This is the top of a long cross-flow fan's case, which blows up into a transformer's coils.

Datum: drum axis, mid-length; x along, y toward the transformer, z up, in mm.

1. The drum is 100 in diameter, from x −600 to 545.
2. The end plates' webs face each other at x ±631. Their flanges' inner faces are at z 87 (top), y −88 (front) and y 90 (rear).
3. Screws of 4.8, tapping, at x ±620: front at z 72, top at y 60, both biting in the lid; rear at z 76, biting in a sheet behind it. One more at x 0, y −63 bites in a sheet below.
4. The coils' ducts open at z 160, around y 120. A beam blocks the way from y 95 on, up to z 96.
5. Indoors, warm air. Two per transformer, 600 a year.

Air leaves the drum upward, but the ducts lie further in, past the beam. From the outlet's middle at y 46.5, a 45° path reaches z 160 at about y 120, so the lid itself has to turn the air.

I punch 80 vanes from the sheet, in 20 columns and 4 rows, each 54 × 15 mm and bent down at 45°. One punch tool makes them all, and no separate louvre is fitted. Their tips stay about 25 mm above the drum. The field is 1,156 mm long, centred at x −25 to match the drum.

The lid is stainless sheet, 1.2 mm thick and 1,258 mm long, folded down at front and rear, which stiffens it. Between the end flanges the front fold is trimmed to a 9 mm lip. Where screws bite in the lid the holes are 3.7 mm; where they pass through, 5.2 mm.

The part in build123d (millimetres):

```python
"""Fan lid."""

from functools import cache
from math import cos, radians, sin
from build123d import *

SHELF_TOP = 117
FAN_Z = 190
FAN_X = 633
FAN_FRONT = -90
FAN_BACK = 92
FAN_TOP = 89
FAN_BOTTOM = SHELF_TOP - FAN_Z
END_T, END_FLANGE, CASE_T, GUARD_T = 2, 24, 1.2, 1
CASE_X, CASE_SCREW_X = FAN_X - 2 * END_T, FAN_X - END_FLANGE / 2 - 1
FRONT_IN, BACK_IN, TOP_IN, BOTTOM_IN = FAN_FRONT + END_T, FAN_BACK - END_T, FAN_TOP - END_T, FAN_BOTTOM + END_T
LID_SCREW_Z = 72
STAY_Z = -6
REAR_SCREW_Z = 76
TOP_SCREW_Y = 60
SCREW_LAND = 8
LID_PATH = ((FRONT_IN + CASE_T / 2, LID_SCREW_Z - SCREW_LAND), (FRONT_IN + CASE_T / 2, TOP_IN - CASE_T / 2), (BACK_IN - CASE_T / 2, TOP_IN - CASE_T / 2), (BACK_IN - CASE_T / 2, REAR_SCREW_Z - SCREW_LAND))
GUARD_TOP, GUARD_BOTTOM, GUARD_NOSE = TOP_IN - CASE_T - GUARD_T / 2, BOTTOM_IN + CASE_T + GUARD_T / 2, FRONT_IN + GUARD_T / 2
GUARD_PATH = ((-56, GUARD_TOP), (-70, GUARD_TOP), (GUARD_NOSE, STAY_Z + SCREW_LAND), (GUARD_NOSE, STAY_Z - SCREW_LAND), (-52, GUARD_BOTTOM), (-38, GUARD_BOTTOM))
LID_LIP = 9
BEND_RELIEF = 1.6
VANE, VANE_PITCH, VANES, VANE_ANGLE, OUTLET_X, OUTLET_Y = (54, 15), (58, 18), (20, 4), 45, -25, 46.5
MIDDLE_SCREW_Y = (GUARD_PATH[0][0] + GUARD_PATH[1][0]) / 2  # through the lid into the guard's lip
TAPPING_PILOT = 3.7
TAPPING_CLEAR = 5.2
UNDER = (Align.CENTER, Align.CENTER, Align.MAX)
UP = (0, 0, 1)
RIGHT = (1, 0, 0)
FRONT = (0, -1, 0)
REAR = (0, 1, 0)
SIDES = (-1, 1)


def facing(point, way):
    """A place whose z points along way."""
    return Location(Plane(point, x_dir=REAR if way[0] else RIGHT, z_dir=way))


def polar(r, angle):
    return r * cos(radians(angle)), r * sin(radians(angle))


def drill(points, way, d, depth):
    """Holes in the piece being built, from points on a face that looks along way."""
    with Locations(*[facing(p, way) for p in points]):
        Cylinder(d / 2, depth, align=UNDER, mode=Mode.SUBTRACT)


def bent(path, t, radii, plane=Plane.YZ):
    """The section of a strip along its middle line, with the inside radius of each bend."""
    points = [Vector(p) for p in path]
    ways = [(b - a).normalized() for a, b in zip(points, points[1:])]
    normals = [Vector(-w.Y, w.X) for w in ways]
    mitres = [normals[0], *[(a + b) / (1 + a.dot(b)) for a, b in zip(normals, normals[1:])], normals[-1]]
    left, right = ([p + m * (side * t / 2) for p, m in zip(points, mitres)] for side in (1, -1))
    with BuildSketch() as section:
        Polygon(*right, *left[::-1], align=None)
        for k, radius in enumerate(radii, 1):
            inside, outside = (left, right) if ways[k - 1].cross(ways[k]).Z > 0 else (right, left)
            fillet(section.vertices().sort_by_distance(outside[k])[0], radius + t)
            fillet(section.vertices().sort_by_distance(inside[k])[0], radius)
    return plane * section.sketch


def trim_to_ears(z0, z1):
    """Cuts the front fold away between the end plates' flanges, from z0 to z1. The cut is deeper than the fold, but meets only air behind it in this lid."""
    with Locations((0, FRONT_IN, z0)):
        Box(2 * (FAN_X - END_FLANGE), 2 * CASE_T + BEND_RELIEF, z1 - z0, align=(Align.CENTER, Align.MIN, Align.MIN), mode=Mode.SUBTRACT)


def plain_lid():
    section = bent(LID_PATH, CASE_T, (CASE_T, CASE_T))
    with BuildPart() as lid:
        extrude(section, amount=CASE_X, both=True)
        trim_to_ears(0, TOP_IN - LID_LIP)
        drill([(s * CASE_SCREW_X, FRONT_IN, LID_SCREW_Z) for s in SIDES], FRONT, TAPPING_PILOT, CASE_T)
        drill([(s * CASE_SCREW_X, TOP_SCREW_Y, TOP_IN) for s in SIDES], UP, TAPPING_PILOT, CASE_T)
        drill([(s * CASE_SCREW_X, BACK_IN, REAR_SCREW_Z) for s in SIDES], REAR, TAPPING_CLEAR, CASE_T)
        drill([(0, MIDDLE_SCREW_Y, TOP_IN)], UP, TAPPING_CLEAR, CASE_T)
    return lid.part


@cache
def make_fan_lid():
    sheet, (width, length) = plain_lid(), VANE
    run, drop = polar(length, VANE_ANGLE)
    vane = bent(((length / 2 + CASE_T, 0), (length / 2, 0), (length / 2 - run, -drop)), CASE_T, (CASE_T / 2,))
    with BuildPart() as tab:
        extrude(vane, amount=width / 2, both=True)
    with BuildPart() as lid:
        add(sheet)
        with Locations((OUTLET_X, OUTLET_Y, TOP_IN - CASE_T / 2)), GridLocations(*VANE_PITCH, *VANES):
            with Locations((0, CASE_T / 2)):
                Box(width, length + CASE_T, CASE_T, mode=Mode.SUBTRACT)
            add(tab.part)
    return lid.part


result = make_fan_lid()
```
